A 7-inch quadcopter has two propellers that turn anticlockwise, seen from above. Crews break them often and carry spares. Heights are from the motor's boss.

- Diameter 178 mm. The next propeller, of the same size, turns 184 mm away.
- It rests on a 13 mm boss. A 4.98 mm shaft passes through and ends at 16 mm, with M5 thread on its top 9.5 mm.
- A flanged lock nut, 7.1 mm high and 11.8 mm across, clamps it. The thread must run right through the nut.
- Thrust: 22 N at 21,500 rpm, for at most 0.3 N m.
- It must bend before it shatters when it strikes grass.
- Need: 4,000 a year, plus spares, at a low price.

Twisted blades in thousands, cheap enough to break, mean injection moulding, gated on the hub. Polycarbonate is tough enough for grass strikes.

Three blades put more area into the fixed diameter than two. Their pitch is about 98 mm at 62 mm radius. Each weighs about 2 g, centred 40 mm out, and pulls 0.002 x 0.040 x 2,251² = 405 N. The root is therefore wide and thick, and runs into the hub with a 0.8 mm blend. Over some 27 mm² the mean stress is 15 MPa. The peak at the blend needs a spin test.

The hub is 8.5 mm high. The thread starts at 6.5 mm, so the nut clamps before it runs out of thread, and its top lies at 15.6 mm, just below the shaft's end. Three pockets from below keep the hub's walls between 1.2 and 1.5 mm, so that it doesn't sink. Draft is 0.6 degrees in the bore and the pockets. The hub's outside is a plain cylinder, because the lower half of the mould forms it under the blades and the upper half above them: narrowing upward by 0.6 degrees, it would have an undercut of up to 0.06 mm under the blades. Without draft it still comes free, as it is only some 6 mm high in either half and the plastic shrinks away from it, onto the cores. The mould must be polished there along the way it opens. The trailing edge is 0.5 mm thick so that our mould fills, at some cost in efficiency.

The model, in CadQuery:

```python
"""Propeller CCW."""

from math import cos, radians, sin, tan
import cadquery as cq

BLADES, HUB_D, HUB_H, HUB_BORE, CAMBER, ROOT_BLEND = 3, 13.5, 8.5, 5.08, 0.03, 0.8
TRAILING_EDGE = 0.5
AEROFOIL = [(0.015, 0.34), (0.06, 0.64), (0.15, 0.89), (0.3, 1), (0.55, 0.93), (0.8, 0.66), (0.92, 0.34), (1, 0)]  # share of the chord, share of the swell
HUB_DRAFT, HUB_POCKET_R, HUB_POCKET_W, HUB_POCKET_ARC, HUB_POCKET_H = 0.6, 4.6, 1.6, 85, 7
BLADE = [(3.5, 5, 6.2, -5.2, 2.4, 3.4), (12, 6.8, 7.8, -7.4, 0.8, 2.3), (21, 7.8, 7.9, -8.4, 0.7, 2.1), (33, 8.1, 7.5, -8.6, 1.3, 2),
         (47, 7.9, 6.8, -8, 2, 1.9), (62, 6.9, 6.1, -6.6, 2.7, 1.7), (75, 4.8, 5.4, -5, 3.2, 1.5), (84, 2.4, 4.9, -3.9, 3.6, 1.3), (89, -1, 4.2, -3.4, 3.8, 1)]


def blade_line(row, sense, side):
    """Points from the leading to the trailing edge: the upper face (side 1), the lower face (-1) or the camber line (0)."""
    _, lead_y, lead_z, trail_y, trail_z, thick = row
    points = []
    for f, swell in [(0, 0), *AEROFOIL]:
        camber, depth = 4 * CAMBER * (lead_y - trail_y) * f * (1 - f), f * TRAILING_EDGE + swell * (thick - 0.3 * TRAILING_EDGE)
        points.append((sense * (lead_y + f * (trail_y - lead_y)), lead_z + f * (trail_z - lead_z) + camber + side * depth / 2))
    return points


def blade_section(row, sense):
    """One curve from the trailing edge round the nose and back."""
    upper, lower = blade_line(row, sense, 1), blade_line(row, sense, -1)
    return cq.Workplane("YZ", origin=(row[0], 0, 0)).spline([*reversed(upper), *lower[1:]]).close().val()


def hub_pocket():
    """Cores the hub out from below, between two blades."""
    middle = radians(180 / BLADES)
    start, end = middle - radians(HUB_POCKET_ARC / 2), middle + radians(HUB_POCKET_ARC / 2)

    def at(r, angle, along=0):
        return r * cos(angle) - along * sin(angle), r * sin(angle) + along * cos(angle)

    sections = []
    for z in (0, HUB_POCKET_H):
        half = HUB_POCKET_W / 2 - z * tan(radians(HUB_DRAFT))
        inner, outer = HUB_POCKET_R - half, HUB_POCKET_R + half
        sections.append(
            cq.Workplane("XY", origin=(0, 0, z))
            .moveTo(*at(inner, start))
            .threePointArc(at(inner, middle), at(inner, end))
            .threePointArc(at(HUB_POCKET_R, end, half), at(outer, end))
            .threePointArc(at(outer, middle), at(outer, start))
            .threePointArc(at(HUB_POCKET_R, start, -half), at(inner, start))
            .close()
            .val()
        )
    return cq.Solid.makeLoft(sections)


def round_the_hub(shape):
    """One copy of the shape for each blade."""
    return cq.Workplane("XY").polarArray(0, 0, 360, BLADES).eachpoint(lambda loc: shape.moved(loc))


sense = 1

taper = HUB_H * tan(radians(HUB_DRAFT))
blade = cq.Solid.makeLoft([blade_section(row, sense) for row in BLADE])

# no taper: the mould's lower half forms it under the blades, the upper half above them
propeller = cq.Workplane("XY").circle(HUB_D / 2).extrude(HUB_H).union(round_the_hub(blade))
propeller = propeller.faces("%CYLINDER").edges("%BSPLINE").fillet(ROOT_BLEND)
propeller = propeller.cut(round_the_hub(hub_pocket()))
propeller = propeller.cut(cq.Workplane(obj=cq.Solid.makeCone(HUB_BORE / 2, HUB_BORE / 2 + taper, HUB_H)))

result = propeller
```
